Behind the heat sink of a transfer switch, the air duct needs a roof. The same part carries three snubber boards and props the shelf above. In mm: x from the middle, y back from the unit's face, z up from its underside.

- The heat sink ends at y 345. The duct's ledges lie at z 77.5, x ±182 to ±204, with M4 threads at x ±194, y 356 and 394.
- Boards: 112 × 52, centred at x −130, 0 and 130, y 376, undersides at z 87.5, M3 holes at 102 × 42.
- Shelf: underside at z 189, back to y 425. M4 screws come down at x −150, 0 and 150, y 418. Shelf and equipment weigh about 5 kg.
- With the rear panel off, each board's fuse is changed from behind.
- Air that has cooled the boards leaves to the rear.
- Wire bundles up to 6.8 thick cross at z 175 and need tying.
- 1,000 units a year, one in each.

Duct roof, board carrier and prop become one sheet folded to a Z. Galvanised steel 1.5 mm thick is laser cut and bent twice, which needs no tool of its own at 1,000 a year.

The floor is 408 mm wide and rests on both ledges. It starts 0.5 mm behind the heat sink, so little air escapes there. Twelve 4.2 mm holes take pressed-in standoffs for the boards.

The upright web stands at y 408, 6 mm behind the boards. Three windows of 100 × 76 mm, one behind each board, let fingers in to the fuse and cooling air out. They begin at z 91, just above the boards' top faces at 89.1. Between them stand strips 30 mm wide, ample for a 5 kg shelf.

Above the windows, four 4.8 mm holes take snap-in tie mounts for the wires. The top flange turns to the rear and meets the shelf at z 189. It has holes for pressed-in M4 nuts, so the shelf is screwed down from above.

The part in OpenSCAD (millimetres):

```openscad
// Support plate. Roofs the duct behind the sink, carries the snubbers and props the shelf.

$fn = 96;
eps = 0.01;

SIDES = [-1, 1];
CLEAR_M4 = 4.5;
CLINCH_M4 = 5.4;
STANDOFF_D = 4.2;
STANDOFF_H = 10;
T = 1.5;  // sheet; its cut edges are brushed, and drawn square
R = 1.5;  // inside bend radius
PHASE_PITCH = 130;
PHASE_X = [-PHASE_PITCH, 0, PHASE_PITCH];  // C, B, A
GRID_Z = 167.5;
SEAT_LOW = -6;
TONGUE_T = 3;
TONGUE_TOP = SEAT_LOW - TONGUE_T;
BOARD_T = 1.6;
PORT_Z = 230.6;
DUCT_LEDGE = 204;
BAR_T = 5;
GRID_BAR_Z = GRID_Z + TONGUE_TOP - TONGUE_T - BAR_T;  // undersides
LINK_Z = GRID_BAR_Z - BAR_T;
MODULE_H = 52;
MODULE_Y = 255;
SINK_L = 180;
SINK_BASE = 16;
SINK_TOP = LINK_Z - MODULE_H;
LEDGE_Z = SINK_TOP - SINK_BASE;
SINK_REAR = MODULE_Y + SINK_L / 2;
LEDGE_SCREW_X = 194;
SHELF_Z = PORT_Z - BOARD_T - STANDOFF_H + T;  // top of the shelf's front level, which lies higher than the rear level propped here
SLOPE_H = 30;
STEP_Z = SHELF_Z - SLOPE_H;
PARTITION_END = 425;
SUPPORT_Y = 408;
SUPPORT_SCREW_Y = [356, 394];
SUPPORT_WINDOW = [100, 76];  // with the rear panel off, a snubber's fuse is changed through it
SUPPORT_WINDOW_Z = 129;
SUPPORT_WINDOW_R = 5;
PROP_SCREW_X = [-150, 0, 150];
PROP_SCREW_Y = 418;
SNUBBER_Y = 376;
SNUBBER_HOLES = [for (y = [-21, 21], x = [-51, 51]) [x, y]];
MOUNT_HOLE = 4.8;
TAP_TIE_X = [-45, 20, 85, 140];
TAP_TIE_Z = 175;

face = SUPPORT_Y + T;

// Points of an arc about c, from angle a to angle b.
function arc(c, r, a, b, steps = $fn / 4) =
    [for (i = [0 : steps]) let (t = a + (b - a) * i / steps) c + r * [cos(t), sin(t)]];

// Section of the folded sheet, with y to the right and z up.
module folded() {
    low_bend = [SUPPORT_Y - R, LEDGE_Z + T + R];
    high_bend = [face + R, STEP_Z - 2 * T - R];
    polygon(concat(
        [[SINK_REAR + 0.5, LEDGE_Z]],
        arc(low_bend, R + T, -90, 0),
        arc(high_bend, R, 180, 90),
        [[PARTITION_END, STEP_Z - 2 * T], [PARTITION_END, STEP_Z - T]],
        arc(high_bend, R + T, 90, 180),
        arc(low_bend, R, 0, -90),
        [[SINK_REAR + 0.5, LEDGE_Z + T]]
    ));
}

// Hole from the face at the origin down through the sheet.
module pierce(d) {
    translate([0, 0, -T - eps])
        cylinder(d = d, h = T + 2 * eps);
}

module window() {
    translate([0, face + eps, SUPPORT_WINDOW_Z])
        rotate([90, 0, 0])
            linear_extrude(height = T + 2 * eps)
                offset(r = SUPPORT_WINDOW_R)
                    square([SUPPORT_WINDOW[0] - 2 * SUPPORT_WINDOW_R,
                            SUPPORT_WINDOW[1] - 2 * SUPPORT_WINDOW_R], center = true);
}

difference() {
    rotate([90, 0, 90])
        linear_extrude(height = 2 * DUCT_LEDGE, center = true)
            folded();

    for (x = PHASE_X)
        translate([x, 0, 0])
            window();

    // support screws
    for (s = SIDES, y = SUPPORT_SCREW_Y)
        translate([s * LEDGE_SCREW_X, y, LEDGE_Z + T])
            pierce(CLEAR_M4);

    // prop screws
    for (x = PROP_SCREW_X)
        translate([x, PROP_SCREW_Y, STEP_Z - T])
            pierce(CLINCH_M4);

    // snubber standoffs
    for (x = PHASE_X, hole = SNUBBER_HOLES)
        translate([x + hole[0], SNUBBER_Y + hole[1], LEDGE_Z + T])
            pierce(STANDOFF_D);

    // support mounts
    for (x = TAP_TIE_X)
        translate([x, SUPPORT_Y, TAP_TIE_Z])
            rotate([90, 0, 0])
                pierce(MOUNT_HOLE);
}
```
